The back plate of a dispenser's vertical axis; 300 a year, indoors. Datum: front face, x right from the centre line, u up from the rail's middle.

- Saddle behind: M4 at x ±45, u −66.5 and 103.5; 4 mm dowels at (−30, −66.5), (30, 103.5). A key must reach its screws at (±14, 17). The bridge's sheet cover runs through the saddle, 7 behind the plate.
- Rail, 15 × 220, sunk 3: M3 at 40 pitch.
- Stops: M5 at (−41.5, −49), (−41.5, −31), (±9, 119).
- Sensor: M3 at (−23.5, 127), (−42.5, 127); lead at (−33, 127.5).
- Bearing block in front: M4 from behind at (±15, 140), (±15, 150); 4 mm dowels at (±25, 145).
- Motor plate on top, u 171: M5 at x ±27. M4 jack screw at (14, 166.5).
- Hood, 100.7 inside: M3 into both sides at u −112, 90.5.

Edge screws lie 5 behind the front face. Load: 93 N, 141 ahead.

Everything on this axis takes its alignment from one face, so the plate is milled from aluminium flat bar with the rail's side cut last. It is 100 mm wide, 0.35 mm clear of the hood on each side, and runs from u = −117 to 171.

The edge threads settle the 10 mm thickness: M5 in the top edge leaves 2.5 mm on each side. Under the 3 mm rail seat, 7 mm remain for the M3 threads. At the plate's rear face the load's moment is 93 × 0.151 = 14 N m. It acts on saddle screws 170 mm apart, so each row sees only about 83 N.

The dowel holes are reamed to 4.03 mm, to slide over dowels fixed in saddle and bearing block. M4 heads are sunk, from the front for the saddle and from behind for the bearing block. Two 8.5 mm holes beside the rail let the key through, once the hood is off, the slide is down and the bridge's cover has been unscrewed and drawn out to the right.

The part in CadQuery (millimetres):

```python
"""Z plate. Here x runs up (the brief's u), y to the left (the brief's -x) and z forward, out of the front face."""

import math
import cadquery as cq

SIDES = (-1, 1)
PITCH = {3: 0.5, 5: 0.8}
TAP_DRILL = {3: 2.5, 5: 4.2}
CLEAR = {4: 4.5}
SINK = {4: 7.6}  # counterbores
SLIP = {4: 4.03}  # bores of the holes that slide over the dowels
BRIDGE_Z = 592.5
OVERRUN = 2
RAIL_W = 15
RAIL_PITCH = 40
SEAT = 3
BUFFER_L = 10
STOP_BLOCK_L = 14
STOP_BLOCK_W = 32
SADDLE_L = 100
SADDLE_HOLES = (90, 170)
FIXTURE_PITCH = 30
FLAG_L = 18.5
Z_SENSOR_Y = 33
Z_TRAVEL, Z_RAIL_L, Z_MID, Z_PLATE_T = 100, 220, 574, 10
Z_PLATE_ZS = (457, 745)
EAR_L = 12
EAR_Y = 41.5
BEARING_Z = 713

BOTTOM, TOP = [z - Z_MID for z in Z_PLATE_ZS]
SADDLE_X = BRIDGE_Z - Z_MID
BEARING_X = BEARING_Z - Z_MID
SENSOR_X = Z_TRAVEL / 2 + SADDLE_L / 2 + FLAG_L


def rail_holes(length):
    count = math.ceil(length / RAIL_PITCH)
    return [(k - (count - 1) / 2) * RAIL_PITCH for k in range(count)]


def reach(travel):
    """From the middle until a buffer is met."""
    return travel / 2 + OVERRUN


def tap(part, plane, points, d, depth):
    """A blind tapped hole, drilled three pitches deeper than its thread."""
    return (
        part.copyWorkplane(cq.Workplane(plane))
        .pushPoints(points)
        .hole(d, depth)
        .pushPoints(points)
        .hole(TAP_DRILL[d], depth + 3 * PITCH[d])
    )


LOW_STOP_X = SADDLE_L / 2 - EAR_L - BUFFER_L - reach(Z_TRAVEL) - STOP_BLOCK_W / 2
HIGH_STOP_X = reach(Z_TRAVEL) + SADDLE_L / 2 + BUFFER_L + STOP_BLOCK_L / 2
STOP_BLOCK_SCREWS = [(LOW_STOP_X + s * 9, EAR_Y) for s in SIDES] + [(HIGH_STOP_X, s * 9) for s in SIDES]
SENSOR_SCREWS = [(SENSOR_X + 8.5, Z_SENSOR_Y + s * 9.5) for s in SIDES]
SENSOR_LEAD = (SENSOR_X + 9, Z_SENSOR_Y)
CLAMP_SCREWS = [(SADDLE_X - 1.5, s * 14) for s in SIDES]
SADDLE_SCREWS = [(SADDLE_X + a * SADDLE_HOLES[1] / 2, b * SADDLE_HOLES[0] / 2) for a in SIDES for b in SIDES]
SADDLE_DOWELS = [(SADDLE_X - s * SADDLE_HOLES[1] / 2, s * FIXTURE_PITCH) for s in SIDES]
HOUSING_SCREWS = [(BEARING_X + x, s * 15) for s in SIDES for x in (1, 11)]
HOUSING_DOWELS = [(BEARING_X + 6, s * 25) for s in SIDES]
MOTOR_PLATE_SCREWS = [(s * 27, 0) for s in SIDES]
Z_JACK_SEAT = (TOP - 4.5, -14)  # its screw pushes the motor back
HOOD_SCREWS = [(z - Z_MID, 0) for z in (462, 664.5)]

# Rail seat
seat = (
    cq.Workplane("XY")
    .rect(Z_RAIL_L + 10.1, RAIL_W + 0.1)
    .extrude(-SEAT)
    .edges("|Z")
    .fillet(5)
)

plate = (
    cq.Workplane("XY")
    .box(TOP - BOTTOM, SADDLE_L, Z_PLATE_T)
    .translate(((BOTTOM + TOP) / 2, 0, -Z_PLATE_T / 2))
    .cut(seat)
    .pushPoints([(x, 0) for x in rail_holes(Z_RAIL_L)] + SENSOR_SCREWS)
    .hole(3)
    .pushPoints(STOP_BLOCK_SCREWS)
    .hole(5)
    .pushPoints([SENSOR_LEAD])
    .hole(6.5)
    .pushPoints(SADDLE_DOWELS + HOUSING_DOWELS)
    .hole(SLIP[4])
    .pushPoints([Z_JACK_SEAT])
    .hole(4)
    .pushPoints(SADDLE_SCREWS)
    .cboreHole(CLEAR[4], SINK[4], Z_PLATE_T - 5)
    .pushPoints(CLAMP_SCREWS)
    .hole(8.5)  # with the hood off, the slide down and the bridge's cover drawn out, a key reaches the X belt's clamp on the saddle through these
)

# The bearing housing's screws have their heads at the back
plate = (
    plate.faces("<Z")
    .workplane(origin=(0, 0, 0))
    .pushPoints(HOUSING_SCREWS)
    .cboreHole(CLEAR[4], SINK[4], Z_PLATE_T - 5.5)
)

top_edge = cq.Plane(origin=(TOP, 0, -Z_PLATE_T / 2), xDir=(0, 1, 0), normal=(1, 0, 0))
plate = tap(plate, top_edge, MOTOR_PLATE_SCREWS, 5, 14)
for s in SIDES:
    side = cq.Plane(origin=(0, s * SADDLE_L / 2, -Z_PLATE_T / 2), xDir=(1, 0, 0), normal=(0, s, 0))
    plate = tap(plate, side, HOOD_SCREWS, 3, 8)

result = plate
```
